We need 100 carriages a year for a wafer shuttle in a clean room. The carriage joins two rail blocks to the arm that holds the vacuum chuck. Coordinates are x right and y rear of the chuck's centre; heights are from the blocks' tops.

- Blocks: centred at (−122.5, 33.5) and (−90.5, 33.5), with M3 threads 3 mm deep on 10 × 19 mm.
- Arm: its top is at height 0, with M3 screws from below at x = −45.5 and −31, y = ±8.75.
- Belt clamp: top at height 0, M2.5 threads at (−107 ± 3.5, −59.5), pull 24 N.
- Switch finger: underneath, its front side on y = −44, with M2.5 screws from below at x = −49 and −36.5, y = −41.
- Sensor flag: 5.5 mm wide, hangs down at (−104.5, 62), with M2 screws from above at y = 57 and 51.
- Vacuum tube: two clips underneath, with M2.5 screws at (−122, 0) and (−80, 0). One more M2.5 thread, at (−101, 6.5), stays free.

A fixed belt cover ends at y = −66.5, with its top at height 4. The 150 mm wafer lies at height 7 and needs 2 mm of air. The loader's fork reaches x = −20. The chuck may be pressed down with 5 N.

Everything hangs from one flat plate, because only 7 mm separates the blocks from the wafer. I make it 4 mm thick, which leaves 3 mm of air and still gives the arm's M3 screws a thread. It is milled from 6061-T6 and anodised, but the blocks' seats are masked so that static drains through the blocks.

The right edge stops 25 mm short of the chuck's centre, 5 mm beyond the fork's reach. At the left the plate reaches forward over the belt clamp's threads and ends 3.5 mm short of the belt cover. Further right it stops in line with the finger.

With 5 N on the chuck, the bending moment at the block's end is 5 × 75 = 375 N·mm. Over 103.5 × 4² / 6 = 276 mm³ that is 1.4 MPa, so strength does not set the thickness.

Counterbores 1.5 mm deep over the blocks let M3 × 5 screws enter 2.5 mm of the 3 mm threads. The clamp's screws are countersunk. A pocket 6.2 mm wide and 1 mm deep keeps the flag from turning.

The model, in OpenSCAD:

```openscad
// Carriage. The chuck's centre is at (206, 1.5); z = 0 is the plate's top, which is height 4 in the brief.

$fn = 96;
eps = 0.01;

function grid(xs, ys) = [for (x = xs, y = ys) [x, y]];
function both(size, middle = 0) = [middle - size, middle + size];
function frame(xs, ys, radius) =
    [[xs[0], ys[0], radius], [xs[1], ys[0], radius], [xs[1], ys[1], radius], [xs[0], ys[1], radius]];
function shifted(points, x, y) = [for (p = points) [p[0] + x, p[1] + y]];

// screw size, diameter
CLEAR = [[2, 2.4], [2.5, 2.9], [3, 3.4], [4, 4.5]];
COUNTERBORE = [[2.5, 5.2], [3, 6], [4, 8]];
SUNK_HEAD = [[2.5, 4.7], [3, 6.72]];

SHEET = 1;
RAIL_Y = 35;
RUNNER_XS = [83.5, 115.5];
RUNNER_HOLES = grid(both(5), both(9.5));
CARRIAGE_T = 4;
CARRIAGE_SINK = 1.5;
CARRIAGE = [[68, -61.5, 1], [119.5, -61.5, 1], [119.5, -42.5, 5.5], [181, -42.5, 1], [181, 61, 7], [68, 61, 1]];
CARRIAGE_SCREWS = [for (x = RUNNER_XS) each shifted(RUNNER_HOLES, x, RAIL_Y)];
CARRIAGE_HOLE = [105, 8];
CHUCK_X = 206;
CHUCK_Y = 1.5;
ARM_SCREWS = grid([-45.5, -31], both(8.75));
FINGER_AT = [150, -39.5];
FINGER_SCREWS = grid([7, 19.5], [0]);
FLAG_AT = [101.5, 63.5];
FLAG_SCREWS = grid([0], [-5, -11]);
FLAG_POCKET = frame(both(3.1, FLAG_AT[0]), [47, 68], 3);
TUBE_CLIPS = grid([84, 126], [CHUCK_Y]);
CLAMP_AT = [99, -58];
CLAMP_SCREWS = grid(both(3.5), [0]);

function unit(v) = v / norm(v);
function xy(corner) = [corner[0], corner[1]];

// The arc that rounds the right-angled corner p between its neighbours a and b.
function corner_arc(a, p, b, radius) =
    let (u = unit(a - p), v = unit(b - p), centre = p + radius * (u + v), steps = $fn / 4)
    [for (i = [0 : steps]) centre - radius * (v * cos(90 * i / steps) + u * sin(90 * i / steps))];

// A face from its right-angled corners: x, y, radius.
module rounded(corners) {
    n = len(corners);
    polygon([for (i = [0 : n - 1])
        each corner_arc(xy(corners[(i + n - 1) % n]), xy(corners[i]), xy(corners[(i + 1) % n]), corners[i][2])]);
}

module hole(d) {
    translate([0, 0, -CARRIAGE_T - eps])
        cylinder(d = d, h = CARRIAGE_T + 2 * eps);
}

module counterbored(d, sink) {
    hole(lookup(d, CLEAR));
    translate([0, 0, -sink])
        cylinder(d = lookup(d, COUNTERBORE), h = sink + eps);
}

// 90 degree countersink
module countersunk(d) {
    r = lookup(d, CLEAR) / 2;
    head = lookup(d, SUNK_HEAD) / 2;
    hole(2 * r);
    translate([0, 0, r - head])
        cylinder(r1 = r, r2 = head + eps, h = head - r + eps);
}

threads = [
    [2, shifted(FLAG_SCREWS, FLAG_AT[0], FLAG_AT[1])],
    [2.5, concat(shifted(FINGER_SCREWS, FINGER_AT[0], FINGER_AT[1]), TUBE_CLIPS, [CARRIAGE_HOLE])],
    [3, shifted(ARM_SCREWS, CHUCK_X, CHUCK_Y)]
];

module carriage() {
    difference() {
        translate([0, 0, -CARRIAGE_T])
            linear_extrude(CARRIAGE_T)
                rounded(CARRIAGE);
        translate([0, 0, -SHEET])
            linear_extrude(SHEET + eps)
                rounded(FLAG_POCKET);
        for (p = CARRIAGE_SCREWS)
            translate(p)
                counterbored(3, CARRIAGE_SINK);
        for (p = shifted(CLAMP_SCREWS, CLAMP_AT[0], CLAMP_AT[1]))
            translate(p)
                countersunk(2.5);
        for (thread = threads, p = thread[1])
            translate(p)
                hole(thread[0]);
    }
}

carriage();
```
